Behind a rover's steering gear, a cross wall must close the electronics bay against spray and stiffen the steel frame where the front axle hangs; 200 are needed a year. Measured from the middle of its lower edge, the side walls stand at ±128 mm, a 2 mm nose floor meets its front face at 86 to 88 mm up, and a 6 mm axle plate meets its rear face with its underside flat to ±67.5 mm and then rising to 5.3 mm at the walls. A 60 mm round reducer passes through, 44.5 mm up, and rocks 5 degrees each way about an axis 75.5 mm below its own, while a felt of 104 x 74 mm rocks with it and wipes the front face; the axle's shock load is 3,450 N, shared with a rib at the plate's other edge.

This is a flat plate welded on all sides, so 2 mm S235 from the laser is enough and nothing needs bending. It is coated with the frame.

The lower edge copies the underside of the axle plate, so the two can be welded along the whole joint. The top edge stands at 94 mm, which leaves 6 mm above the nose floor for a fillet weld.

The opening follows from the rocking. At 5 degrees the reducer shifts 75.5 × sin 5° = 6.6 mm to each side and drops only 0.3 mm. A round-ended slot of 80 x 66 mm leaves about 3 mm all round it. The felt still overlaps the slot's end by 12 − 6.6 = 5.4 mm at full rock, so the bay stays covered.

Below the slot 11.5 mm of plate remains. The 6 mm axle plate welded there backs this narrow strip.

CAD program (CadQuery, mm):

```python
"""Steering bulkhead. Drawn from its lower edge, z toward the tail."""

import math
import cadquery as cq

TYRE_D = 330
AXLE_Z = TYRE_D / 2
FRAME_T = 2
WALL_Y = 130
INNER_Y = WALL_Y - FRAME_T
BEAM_PLATE_Z = 155
NOSE_FLOOR_Z = 241
PIVOT_Z = 124
BEAM_H = 30
BEAM_ROCK = 5
KNUCKLE_TOP = 20
BUFFER_H = 10
BALL_W = 14
BALL_WASHER = 2
GEAR_SLOT = (80, 66)
RACK_Z = AXLE_Z + KNUCKLE_TOP - BALL_WASHER - BALL_W / 2
RACK_D = 20
MODULE = 1.5
PINION_TEETH = 20
PINION_R = MODULE * PINION_TEETH / 2
PINION_Z = RACK_Z + RACK_D / 2 - MODULE + PINION_R
ROCK = math.radians(BEAM_ROCK)
KNEE_Y = ((BEAM_PLATE_Z - PIVOT_Z) * math.cos(ROCK) - BEAM_H / 2 - BUFFER_H) / math.sin(ROCK)
WING_RISE = (INNER_Y - KNEE_Y) * math.tan(ROCK)

half = [(KNEE_Y, 0), (INNER_Y, WING_RISE), (INNER_Y, NOSE_FLOOR_Z + 8 - BEAM_PLATE_Z)]
plate = (
    cq.Workplane("XY")
    .polyline(half + [(-u, v) for u, v in reversed(half)])
    .close()
    .moveTo(0, PINION_Z - BEAM_PLATE_Z)
    .slot2D(*GEAR_SLOT)
    .extrude(FRAME_T)
)

result = plate
```
